This is the top plate of a gait trainer's waist frame, which the user stands in. Positions are from the hip axis and the machine's middle.

- Two upright sleeves, 31.75 × 57.15 mm, end at its underside, centred on the hip axis 338 mm each side.
- Brace plates outside the sleeves run back to 225 mm behind.
- The user needs an opening at least 400 mm wide at the hip axis and 110 mm deep ahead of it, open to the rear.
- A rocker below reaches 204 mm ahead and 272 mm each side, and must be covered. Its pin has a 15.96 mm tenon, 176 mm ahead on the middle.
- An M16 lock plunger passes through 168 mm to the left, 104 mm ahead.
- Skirts 3 mm thick and 50 mm deep stand under the front and waist edges.
- Bending between the sleeves: up to 233 N m.
- At most 760 mm wide. 150 a year.

The user enters from behind, so the plate is a U: a bow in front and an arm back along each side to 225 mm. It is one flat laser-cut piece of 4.76 mm S355, 714 mm wide, with nothing to bend.

The waist edge is an arc of 228 mm radius centred 104 mm behind the hip axis. That opens 406 mm at the hips and 124 mm ahead of them. The front bow, of 240 mm radius, comes to 228 mm ahead, which leaves room for the skirt in front of the rocker.

Between the sleeves the plate is 104 mm wide in the middle and narrows to 87 mm on either side of it. With both skirts the narrowest section has about 4,800 mm³, so even the full 233 N m gives only 49 MPa.

The pin's hole is reamed to 16 mm, because it sets the rocker's axis. The plunger's hole is a plain 16.5 mm.

The outer rear corners of the arms have a radius of 3 mm. Left square, they would stand sharp at the height of hips and hands where the user steps in. The brace plate's corner below each is dressed to match after welding.

The part in CadQuery (millimetres):

```python
"""Deck. Origin on its underside, 75 mm above the hip axis; ahead is -y, and the user's left is +x."""

from math import acos, atan2, cos, hypot, pi, radians, sin, tan
import cadquery as cq

SHEET = 3.04
PLATE = 4.76
POST_X = 338
SLEEVE_W = 31.75
SIDE_X = POST_X + SLEEVE_W / 2
EDGE_X, CORNER_Y, CORNER_R, REAR_Y, BOW_ANGLE, BOW_R = SIDE_X + SHEET, -33, 12, 225, 35, 240
WAIST_Y, WAIST_R, ARM_X, ARM_R = 104, 228, 283, 7
BOW_Y, CORNER_CENTRE = (CORNER_Y - (SIDE_X - x) * tan(radians(BOW_ANGLE)) + r / cos(radians(BOW_ANGLE)) for x, r in ((0, BOW_R), (EDGE_X - CORNER_R, CORNER_R)))
REAR_R = 3  # the arms' outer rear corners, where the user steps in
ROCKER_Y = -176
LOCK_AT = (168, 72)  # the lock plunger from the rocker's pin: to the left, and to the rear
ROCKER_TENON_D = 16
PLUNGER_HOLE = 16.5


def polar(centre, r, angle):
    return centre[0] + r * cos(angle), centre[1] + r * sin(angle)


def normal(a, b):
    """Outward direction of the tangent from disc a to disc b. A disc is (x, y, r); r < 0 is a hollow."""
    return atan2(b[1] - a[1], b[0] - a[0]) - acos((a[2] - b[2]) / hypot(b[0] - a[0], b[1] - a[1]))


def turn(disc, before, after):
    return (after - before) % (2 * pi) if disc[2] > 0 else -((before - after) % (2 * pi))


def contour(*discs):
    """The outline of a belt round the discs, anticlockwise."""
    ways = [normal(a, b) for a, b in zip(discs, discs[1:] + discs[:1])]
    outline = cq.Workplane("XY").moveTo(*polar(discs[0], discs[0][2], ways[-1]))
    for k, disc in enumerate(discs):
        swing = turn(disc, ways[k - 1], ways[k])
        start, middle, end = (polar(disc, disc[2], ways[k - 1] + swing * f) for f in (0, 0.5, 1))
        if k:
            outline = outline.lineTo(*start)
        outline = outline.threePointArc(middle, end)
    return outline.close()


LOCK = (LOCK_AT[0], ROCKER_Y + LOCK_AT[1])

half = [
    (EDGE_X - CORNER_R, CORNER_CENTRE, CORNER_R),
    (EDGE_X - REAR_R, REAR_Y - REAR_R, REAR_R),
    (ARM_X, REAR_Y - ARM_R, ARM_R),
]
other_half = [(-x, y, r) for x, y, r in half[::-1]]

deck = (
    contour((0, BOW_Y, BOW_R), *half, (0, WAIST_Y, -WAIST_R), *other_half)
    .extrude(PLATE)
    .faces(">Z")
    .workplane(origin=(0, 0, PLATE))
    .pushPoints([(0, ROCKER_Y)])
    .hole(ROCKER_TENON_D)
    .pushPoints([LOCK])
    .hole(PLUNGER_HOLE)
)

result = deck
```
